- Joins a robot arm's column to the plate that bolts it to a cabinet; two stand side by side.
- Datum: the column's axis, at the lower end of its tube; z up.
- The column is a 101.6 mm tube that rises to z = 433.
- The plate's face is 142 mm from the axis. It is 104 mm wide and runs from z = -20 to 255.
- The webs' inner faces lie 8 mm either side of the axis.
- M10 bolt heads sit on the plate 37 mm either side, at z = 0 and 235, and need a spanner.
- The arm loads the column with 150 N m in any direction, and with 230 N of weight.
- The tool, 0.94 m out, may swing 0.5 mm sideways at most from the webs' give.
- 80 a year.

Stiffness governs. The tool swings when 150 N m about the vertical bends the pair sideways. With 6 mm plates, 235 mm high and 22 mm apart at their middles, the pair has 350,000 mm⁴. Over the 92 mm gap it turns 0.0002 rad, or 0.2 mm at the tool. The same steel as a single 12 mm web would give ten times more.

Tipping sideways loads each web up and down with 150 / 0.022 = 6.8 kN, only about 6 MPa in bending. It also lets the tool dip by an estimated 0.4 mm, still to be tested.

The web is a plain rectangle, laser-cut from S235 and welded in. Its straight edge meets the round tube at the inner corner and leaves 1.3 mm at the outer one, which the weld fills. The outer faces stay 23 mm from the bolts' axes, so a spanner fits.

The model, in build123d:

```python
"""Column web, drawn lying flat: x runs from the tube to the plate, y is up, z goes through the thickness.

The origin is the middle of one face; in place it is 96 mm from the column's axis, at z = 117.5.
"""

import math
from build123d import *

BASE = (548, -150, 1018)  # where the arm stands on the column's axis, in the cabinet's coordinates; the plate's back is at y = 0
COLUMN_D = 101.6
WEB_X = 8
WEB_T = 6
WEB_H = 235
BACK_PLATE = (104, 8)


def block(x0, x1, y0, y1, z0, z1, mode=Mode.ADD):
    with Locations(((x0 + x1) / 2, (y0 + y1) / 2, (z0 + z1) / 2)):
        Box(x1 - x0, y1 - y0, z1 - z0, mode=mode)


WEB_W = -BASE[1] - BACK_PLATE[1] - math.sqrt(COLUMN_D**2 / 4 - WEB_X**2)
w = WEB_W
h = WEB_H
t = WEB_T

with BuildPart() as sheet:
    block(-w / 2, w / 2, -h / 2, h / 2, 0, t)

result = sheet.part
```
